When its latches are opened, the front panel of a machine's base would tip toward the operator. Two hooks on its back should hold it upright until it is lifted away.

The panel is polypropylene, and stands on a rail over two pins 7 mm high. Allow 50 N on each hook for someone who pulls before lifting.

Each hook catches the head of an M5 cap screw in the fixed side panel. The head is 8.5 in diameter, stands 5 mm out, and its axis is 22 behind the panel's back. The side panel is 1 mm outside the front panel's edge. The front panel can rise 11 mm, which must free the hooks, and its weight must stay on the rail. Make one part for both sides, 300 a year.

The hook must stop a forward pull yet let go when the panel rises. It is routed from 8 mm polypropylene sheet, the panel's own material, so it can be welded to the panel's back along a 32 mm edge.

A 9 mm slot, open below, drops over the 8.5 mm screw head. Its top stays 0.75 mm above the head, so the panel's weight rests on the rail. The slot's walls reach 2 mm below the head's centre, so a pull meets a straight flank and doesn't ride up. Lifting 4.25 + 2 = 6.25 mm frees it, less than the 11 available.

At 50 N the neck above the slot sees 50 × 13 / (8 × 16.3² / 6) + 50 / (8 × 16.3) = 2.2 MPa.

Set flush with the panel's edge, the hook overlaps 4 of the head's 5 mm. Both faces are alike, so one shape fits left and right.

The model, in CadQuery:

```python
"""Panel hook. Keeps the unlatched panel upright until it is lifted off its heel pins."""

import cadquery as cq

THIN_PP = 8
HOOK_Y = 22
HOOK_L = 38
HOOK_H = 30
HOOK_SLOT = 9
HOOK_NOSE = 2


hook = (
    cq.Workplane("XY")
    .polyline([(0, -HOOK_NOSE), (HOOK_L, -HOOK_NOSE), (HOOK_L, HOOK_H / 2), (0, HOOK_H)])
    .close()
    .extrude(THIN_PP / 2, both=True)
    .edges("|Z")
    .edges(">X")
    .fillet(3)
)

slot = (
    cq.Workplane("XY")
    .center(HOOK_Y, -HOOK_NOSE)
    .slot2D(2 * HOOK_NOSE + 1 + HOOK_SLOT, HOOK_SLOT, 90)
    .extrude(THIN_PP / 2, both=True)
)

result = hook.cut(slot)
```
